Dust and spray that get into a robot's hollow forearm must be kept from the motors at its far end. The tube is as cast, slightly tapered, and about 90 mm inside where the closure sits. Seven lines come through in a bundle round the tube's axis. Their centres (y, z) in mm are: 6 mm cables at (−5.7, −4.1), (0, −1.5) and (0, 7.1); 5.5 mm cables at (0, −7.2) and (5.7, −4.0); 8 mm air tubes at (±5.5, 2.8). They are clamped nearby and do not twist here, but they may be fanned out. The closure goes in by hand, through an opening of 150 × 68 mm in the arm's side. The lines are drawn through it afterwards, and get their plugs last. 400 a year.

A raw cast bore that tapers rules out a rigid plug, but closed-cell foam follows it. The opening calls for no folding: the disc goes through edge-on, 96 mm along the 150 and 10 mm across the 68, and is turned upright inside. The disc is Ø96 and 10 mm thick, so the tube squeezes it by about 3 mm a side, which also holds it in place without fasteners.

Each line has its own hole, 0.5 mm smaller than the line, so the foam closes round it. At the bundle's own spacing only 0.4 mm of foam would remain between the closest holes. The pattern is therefore spread 1.8 times from the centre, which leaves at least 5 mm between holes.

Disc and holes are cut from sheet.

The part in build123d (millimetres):

```python
"""Forearm bung. Its x and y are the brief's y and z; its z runs along the tube."""

import math
from types import SimpleNamespace as Sizes
from build123d import *

RANGE = {1: (-160, 160), 2: (-80, 150), 3: (-100, 80), 4: (-150, 150), 5: (-110, 110), 6: (-360, 360)}
Z = Vector(0, 0, 1)
ALONG_Z = Plane.XY
DRILL_POINT = 140


def drilled(points, way, d, depth, wide=0, sunk=0):
    """Through holes, with a counterbore or spot face if it is wide and sunk."""
    return Sizes(kind="drill", points=[Vector(p) for p in points], way=way, d=d, depth=depth, wide=wide, sunk=sunk)


CABLE_D = {"J1 power": 9, "J2 power": 9, "J3 power": 9, "J4 power": 6, "J5 power": 6, "J6 power": 6, **{f"J{j} encoder": 5.5 for j in RANGE}, "air 1": 8, "air 2": 8, "user": 6, "earth": 4}
LAY = {"base": {"J1 power": (2.4, 10.6), "J1 encoder": (12.6, 1.3), "J2 power": (-8.6, -6.7), "J2 encoder": (-9.8, 8), "J3 power": (-1.5, -1.2), "J3 encoder": (-3.1, 5.9),
                "J4 power": (3.7, -6.6), "J4 encoder": (9, -8.9), "J5 power": (6.8, -1.5), "J5 encoder": (11.9, -4.2), "J6 power": (9.3, 6.2), "J6 encoder": (4, 3.5),
                "air 1": (-1.5, -11.3), "air 2": (-11.3, 1.4), "user": (-5.1, 11.3), "earth": (4.8, -12.4)},
       "arm": {"J3 power": (-7.3, 4.6), "J3 encoder": (-10, -2.6), "J4 power": (-2, 9.9), "J4 encoder": (3.8, 9.6), "J5 power": (-2.3, -9.8), "J5 encoder": (3.5, -9.8),
               "J6 power": (3.7, -2.7), "J6 encoder": (8, -6.6), "air 1": (8.9, 2), "air 2": (-3.3, -2.9), "user": (2.2, 4.1), "earth": (-7.1, -8.5)},
       "wrist": {"J5 power": (-5.7, -4.1), "J5 encoder": (0, -7.2), "J6 power": (0, -1.5), "J6 encoder": (5.7, -4), "air 1": (5.5, 2.8), "air 2": (-5.5, 2.8), "user": (0, 7.1)}}
BUNG = Sizes(d=96, t=10, at=295, spread=1.8)  # it lies beyond the forearm's clip, where the cables no longer twist
CABLE_SQUEEZE = 0.5  # the holes are so much tighter than their cables


def in_bung(name):
    """Where a cable passes the bung, in the forearm's y and z."""
    y, z = LAY["wrist"][name]
    return y * BUNG.spread, z * BUNG.spread


def upward(face):
    return face if face.normal_at().Z > 0 else -face


def outline(corners):
    """A face through corners (u, v); a third number rounds that corner."""
    with BuildSketch() as sketch:
        Polygon(*[c[:2] for c in corners], align=None)
        for u, v, r in [c for c in corners if len(c) == 3]:
            fillet(sketch.vertices().sort_by_distance((u, v, 0))[0], r)
    return upward(sketch.sketch.face())


def turn(corners, axis=ALONG_Z, mode=Mode.ADD):
    """Revolves a half section (radius, place along the axis)."""
    section = corners if isinstance(corners, Face) else outline(corners)
    revolve(Plane(axis.origin, axis.x_dir, -axis.y_dir) * section, Axis(axis.origin, axis.z_dir), mode=mode)


def disc(d, start, end, axis=ALONG_Z, mode=Mode.ADD):
    turn([(0, start), (d / 2, start), (d / 2, end), (0, end)], axis, mode)


def cut_holes(*groups):
    for h in groups:
        if h.kind == "drill":
            steps = [(h.wide, h.sunk)] * bool(h.wide) + [(h.d, h.depth + 1)]
        elif h.kind == "ream" or h.through and h.drilled <= h.depth:
            steps = [(h.d, h.depth + 1)]
        else:
            steps = [(h.d, h.depth), (h.drill, h.drilled)]
        section, top = [(0, -0.5)], -0.5
        for d, depth in steps:
            section += [(d / 2, top), (d / 2, depth)]
            top = depth
        point = 0 if h.kind == "drill" or h.through else h.drill / 2 / math.tan(math.radians(DRILL_POINT / 2))
        with BuildPart() as cutter:
            turn(section + [(0, top + point)])
        with Locations(*[Plane(p, z_dir=h.way).location for p in h.points]):
            add(cutter.part, mode=Mode.SUBTRACT)


BUNG_HOLES = [drilled([(*in_bung(name), 0)], Z, CABLE_D[name] - CABLE_SQUEEZE, BUNG.t) for name in LAY["wrist"]]

with BuildPart() as bung:
    disc(BUNG.d, 0, BUNG.t)
    cut_holes(*BUNG_HOLES)

result = bung.part
```
